In an oil-filled gear case, a short shaft takes up to 360 N m from a pressed-on wheel and drives a larger wheel 5 to 1, reversing often. From the back face of its first taper bearing, whose cone has a 25 mm bore and extends 15 mm outward, the driving wheel's hub (32 mm bore, 10 x 8 x 20 key, 160 mm pitch circle) lies at 0 to 23; the driven wheel, module 3 with 75 teeth and profile shift -0.3, lies at 26 to 58 with its axis 135 mm away; and the second bearing's cone, 20 mm bore and 15 wide, starts at 61. Each arm has two such shafts, so 1,000 are needed a year.

A ratio of 5 to 1 against 75 teeth asks for 15. With a shift of +0.3 their root circle is 39.3 mm. A separate pinion on a 32 mm seat would have under 4 mm of metal below its teeth, so shaft and pinion are one piece. The teeth are 36 mm wide and overlap the wheel at both ends.

At peak the large wheel pushes with 360 / 0.0225 = 16 kN, or 17 kN along the line of action. By the levers, about 12.4 kN reaches the 20 mm journal, including the driving wheel's share. Over half the cone's width that bends it with 12,400 x 7.5 / 785 = 118 MPa.

I use 16MnCr5: turned, keyseated, hobbed, case hardened and ground. The wheel's seat is 32.035 mm for a press fit and stops 0.5 mm short, so the bearing clamps the wheel's hub.

CAD program (CadQuery, mm):

```python
"""Third pinion."""

import math
import cadquery as cq

LEAD = 0.6  # lead-in chamfer of seats and spigots
TIGHT = 0.02  # interference of a press fit
HUB_TIGHT = 0.035  # of a wheel on its shaft: it shares the reversing torque with the key


def polar(radius, angle):
    return radius * math.cos(math.radians(angle)), radius * math.sin(math.radians(angle))


def steps(*lands, lead=LEAD):
    """(diameter, z) points along z from lands (diameter, from, to), with every outside corner chamfered."""
    points = []
    for k, (d, start, end) in enumerate(lands):
        drop = [k == edge or d - lands[k + step][0] > 2.5 * lead for edge, step in ((0, -1), (len(lands) - 1, 1))]
        points += [(d - 2 * lead, start), (d, start + lead)] if drop[0] else [(d, start)]
        points += [(d, end - lead), (d - 2 * lead, end)] if drop[1] else [(d, end)]
    return points


def turn(outside):
    profile = [(0, outside[0][1])] + [(d / 2, z) for d, z in outside] + [(0, outside[-1][1])]
    return cq.Workplane("XZ").polyline(profile).close().revolve(360, (0, 0), (0, 1))


BACKLASH = 0.005  # off each gear's tooth, so 0.01 a mesh; the flanks, ground after hardening, are cut to size by the hob here


def tip(module, teeth, shift):
    return module * (teeth + 2 + 2 * shift)


def flank(module, teeth, shift, backlash=BACKLASH):
    """(radius, half the tooth's angle) from the root to the tip."""
    pitch, pressure = module * teeth / 2, math.radians(20)
    base, root, top = pitch * math.cos(pressure), pitch - module * (1.25 - shift), pitch + module * (1 + shift)
    half = (module * (math.pi / 2 + 2 * shift * math.tan(pressure)) - backlash) / (2 * pitch) + math.tan(pressure) - pressure
    points = []
    for k in range(5):
        r = base + (top - base) * (k / 4) ** 1.5
        a = math.acos(min(base / r, 1))
        points.append((r, math.degrees(half - math.tan(a) + a)))
    return [(root, points[0][1])] + points


def hob(body, module, teeth, start, end, shift):
    """Cuts the gaps into a blank of the tip diameter; a tooth stands on +x."""
    points, step = flank(module, teeth, shift), 360 / teeth
    left, right = [polar(r, a) for r, a in points], [polar(r, step - a) for r, a in points]
    beyond = [polar(tip(module, teeth, shift) / 2 + 1, a) for a in (points[-1][1], step - points[-1][1])]
    gap = (
        cq.Workplane("XY", origin=(0, 0, start))
        .moveTo(*left[0])
        .lineTo(*left[1])
        .spline(left[2:], includeCurrent=True)
        .lineTo(*beyond[0])
        .lineTo(*beyond[1])
        .lineTo(*right[-1])
        .spline(right[-2:0:-1], includeCurrent=True)
        .lineTo(*right[0])
        .close()
        .extrude(end - start)
    )
    for k in range(teeth):
        body = body.cut(gap.rotate((0, 0, 0), (0, 0, 1), k * step))
    return body


def key_slot(width, length, shaft, depth, middle):
    return cq.Workplane("YZ", origin=(shaft / 2 - depth, 0, middle)).slot2D(length, width, 90).extrude(depth + 0.5)


def journal(bore):
    return bore + TIGHT / 2  # k5


PINION_MODULE, PINION_TEETH, PINION_SHIFT = 3, 15, 0.3
PINION_START, PINION_END = 23, 59
CASE_DEPTH = 61
# ISO 355: d, B
THIRD_BEARING_BORE, THIRD_BEARING_CONE = 25, 15
THIRD_FRAME_BEARING_BORE, THIRD_FRAME_BEARING_CONE = 20, 15
# DIN 6885 A; depth of its slot in the shaft
KEY_WIDTH, KEY_LENGTH, KEY_SHAFT, KEY_DEPTH = 10, 20, 32, 5
SECOND_KEY_Z = 11.5
THIRD_SHAFT = steps(
    (journal(THIRD_BEARING_BORE), -THIRD_BEARING_CONE, 0.5),
    (KEY_SHAFT + HUB_TIGHT, 0.5, PINION_START),
    (tip(PINION_MODULE, PINION_TEETH, PINION_SHIFT), PINION_START, PINION_END),
    (31, PINION_END, CASE_DEPTH),
    (journal(THIRD_FRAME_BEARING_BORE), CASE_DEPTH, CASE_DEPTH + THIRD_FRAME_BEARING_CONE),
)

part = hob(turn(THIRD_SHAFT), PINION_MODULE, PINION_TEETH, PINION_START, PINION_END, PINION_SHIFT)
result = part.cut(key_slot(KEY_WIDTH, KEY_LENGTH, KEY_SHAFT, KEY_DEPTH, SECOND_KEY_Z))
```
